Datum: centre of the knuckle axis; y along the axis, z up, x toward the gripping side, mm.
- Carries a robot finger on its housing. The finger's root is 15.4 wide and 14.6 across, on a 15.9 long sleeve with a 4 mm pin. It swings from -20 to 90 degrees.
- Two heels on the root (y 4.9 to 7.7, 14 from the axis) need a solid stop at -23 degrees.
- Stands on two upright 3 mm plates with outer faces at x ±19. Each has a 19.4 wide notch down to z -30.3 and screw holes for M2.5 at y ±12.2, z -26.5. A motor's top is at z -30.5.
- Holds two 3 x 16 dowels along y at x ±16.5, z -25, with 10 mm idlers at y ±3.1 (rear) and 0 (front). Tendons pull them inward.
- Passes a 17.6 x 21.8 opening at z -13.4 to -11.
- 150 N on each side of the joint.
- 100 a year.

The joint pin, the stop and the idlers all have to stay in line under load, so I mill the fork in one piece from 6061 aluminium and ream the pin's bore through both cheeks in a jig.

The cheeks stand 16 mm apart, which gives the sleeve 0.05 mm of play at each end. They are 2.6 mm thick. Where the pin's head is sunk 0.5 mm, the pressure is 150 / (4 x 2.1) = 18 MPa, which is low for this alloy. Lower down they thicken inward to 4.9 mm from the centre. A pocket there lets the heels swing, and the ledge left at x 4.5 stops them.

The base rests in both plates' notches on lugs and takes four M2.5 screws. The dowels lie in 3.04 mm slots that open outward, so the tendons press them home. A pocket from below leaves a 2.5 mm roof and saves weight. The inside corners of the pockets and of the base have radii of 3.1 and 1.6 mm, to suit 6 and 3 mm cutters.

CAD program (build123d, mm):

```python
"""Knuckle fork. The brief's datum, the centre of the knuckle axis, lies at z = 137 here; x and y are the same."""

from functools import cache
from build123d import *

KNUCKLE_Z = 137
GAP = 0.3  # between the finger's root and each cheek
BAND_TOP = 126
SERVO_H = 32
PLATE_X = SERVO_H / 2
PLATE_T = 3
PLATE_OUT = PLATE_X + PLATE_T
IDLER_R = 4.5
IDLER_BEARING = (3, 7, 3)
SHIM_T = 0.5
IDLER_DOWEL, DOWEL_SLOT = (3, 16), 3.04
WIRE_X = PLATE_OUT + SHIM_T + IDLER_BEARING[2] / 2
TURN_X, TURN_Z, TURN_LUG, TURN_POCKET = WIRE_X - IDLER_R, 112, 8, 10.3  # the idlers under the knuckle
FORK_Y, FORK_Z, FORK_SCREW, FORK_THREAD, FORK_CORNER = 15.2, (106.7, 114.5), (12.2, 110.5), 6.5, 1.6
FORK_POCKET, POCKET_R = (15, 25, 5.3), 3.1  # lightens its base from below
CHEEK_R, NECK, NECK_ROUND, FORK_FOOT = 7.7, 5, 2.6, 8.5
LEDGE_X = 4.5
LEDGE_Z = 125.3
HEEL_R = 14
PIN_D = 4
PIN_HEAD = (5, 0.5)
ROOT_Y = 7.7
CHANNEL_Y = 4.9
PROXIMAL_Y = 10.6
SIDES = (1, -1)
CUT = Mode.SUBTRACT
UP = (Align.CENTER, Align.CENTER, Align.MIN)


def block(x, y, z, mode=Mode.ADD):
    """A box between two values along each axis; a single number is a half width."""
    low, high = zip(*(sorted(v) if isinstance(v, tuple) else (-v, v) for v in (x, y, z)))
    with Locations(low):
        Box(*(b - a for a, b in zip(low, high)), align=Align.MIN, mode=mode)


def rod(d, start, end, mode=Mode.ADD):
    way = Vector(end) - Vector(start)
    with Locations(Plane(start, z_dir=way).location):
        Cylinder(d / 2, way.length, align=UP, mode=mode)


def hole(d, start, end, lead=0.0):
    """A hole with a lead-in chamfer at its start."""
    rod(d, start, end, CUT)
    if lead:
        with Locations(Plane(start, z_dir=Vector(end) - Vector(start)).location):
            Cone(d / 2 + lead, d / 2, lead, align=UP, mode=CUT)


def outline(points, plane=Plane.XZ, discs=(), rounds=None):
    """A polygon, with discs (x, y, radius) added and corners {index: radius} rounded."""
    with BuildSketch(plane) as sketch:
        if points:
            Polygon(*points, align=None)
        for k, radius in (rounds or {}).items():
            fillet(sketch.vertices().sort_by_distance((*points[k], 0))[0], radius)
        for x, y, radius in discs:
            with Locations((x, y)):
                Circle(radius)
    return sketch.sketch


def mirrored(points):
    """The whole of a symmetric polygon from its right half."""
    return [*points, *((-x, y) for x, y in reversed(points))]


def across(sketch, y0, y1, mode=Mode.ADD):
    """Extrudes a side view between y0 and y1 on both flanks; y0 = 0 goes right through."""
    for a, b in ((-y1, y1),) if y0 == 0 else ((y0, y1), (-y1, -y0)):
        extrude(Pos(0, a, 0) * sketch, b - a, dir=(0, 1, 0), mode=mode)


def fork_plan():
    """The fork's base from above: two lugs on each side stand in the plate's notch, with the idlers between them."""
    quarter = [(PLATE_X, FORK_Y), (PLATE_X, TURN_LUG), (PLATE_OUT, TURN_LUG), (PLATE_OUT, CHANNEL_Y), (TURN_POCKET, CHANNEL_Y)]
    points = mirrored([*quarter, *((x, -y) for x, y in reversed(quarter))])
    inside_corners = [k for k, (x, y) in enumerate(points) if (abs(x), abs(y)) in (quarter[1], quarter[4])]
    return outline(points, Plane.XY.offset(FORK_Z[0]), rounds=dict.fromkeys(inside_corners, FORK_CORNER))


def cheek_outline():
    """A round cheek on its neck and foot, from the side."""
    with BuildSketch(Plane.XZ) as cheek:
        Polygon(*mirrored([(FORK_FOOT, FORK_Z[1]), (FORK_FOOT, BAND_TOP), (NECK, BAND_TOP + 2), (NECK, KNUCKLE_Z)]), align=None)
        with Locations((0, KNUCKLE_Z)):
            Circle(CHEEK_R)
        fillet([v for v in cheek.vertices() if abs(abs(v.X) - NECK) < 0.01], NECK_ROUND)
    return cheek.sketch


HEEL_FLOOR = KNUCKLE_Z - HEEL_R - 3


@cache
def make_knuckle_fork():
    """Milled from aluminium: two cheeks for the knuckle, on a base that stands on both servo plates and holds the idlers which turn the wires inward to the knuckle."""
    low, high = FORK_Z
    with BuildPart() as fork:
        extrude(fork_plan(), high - low, dir=(0, 0, 1))
        with BuildSketch(Plane.XY.offset(low)):
            RectangleRounded(*FORK_POCKET[:2], POCKET_R)
        extrude(amount=FORK_POCKET[2], mode=CUT)
        across(cheek_outline(), CHANNEL_Y, PROXIMAL_Y)
        block(CHEEK_R + 2, ROOT_Y + GAP, (LEDGE_Z, KNUCKLE_Z + CHEEK_R + 1), CUT)
        with BuildSketch(Plane.YZ.offset(LEDGE_X)), Locations((0, HEEL_FLOOR + 10)):  # the heels' way, up to the ledges
            RectangleRounded(2 * (ROOT_Y + GAP), 20, POCKET_R)
        extrude(amount=-LEDGE_X - FORK_FOOT, mode=CUT)
        pin_seat(KNUCKLE_Z, PROXIMAL_Y)
        # beds for the idlers' dowels, which the wires press in, and the plates' screws
        for a in SIDES:
            with BuildSketch(Plane.YZ.offset(a * TURN_X)), Locations((0, TURN_Z)):
                SlotCenterToCenter(IDLER_DOWEL[1], DOWEL_SLOT)
            extrude(amount=a * (PLATE_OUT - TURN_X), mode=CUT)
            hole(DOWEL_SLOT, (a * TURN_X, -TURN_LUG, TURN_Z), (a * TURN_X, TURN_LUG, TURN_Z))
            for s in SIDES:
                with Locations((a * TURN_X, s * TURN_LUG, TURN_Z)):
                    Sphere(DOWEL_SLOT / 2 - 0.01, mode=CUT)
                y, z = s * FORK_SCREW[0], FORK_SCREW[1]
                hole(2.5, (a * PLATE_X, y, z), (a * (PLATE_X - FORK_THREAD), y, z))
                hole(2.05, (a * PLATE_X, y, z), (a * (PLATE_X - FORK_THREAD - 1.2), y, z))
    return fork.part


def pin_seat(z, half):
    """In a fork: the pin's bore and the seat of its head."""
    hole(PIN_D, (0, -half, z), (0, half, z))
    hole(PIN_HEAD[0] + 0.3, (0, half, z), (0, half - PIN_HEAD[1], z))


result = make_knuckle_fork()
```
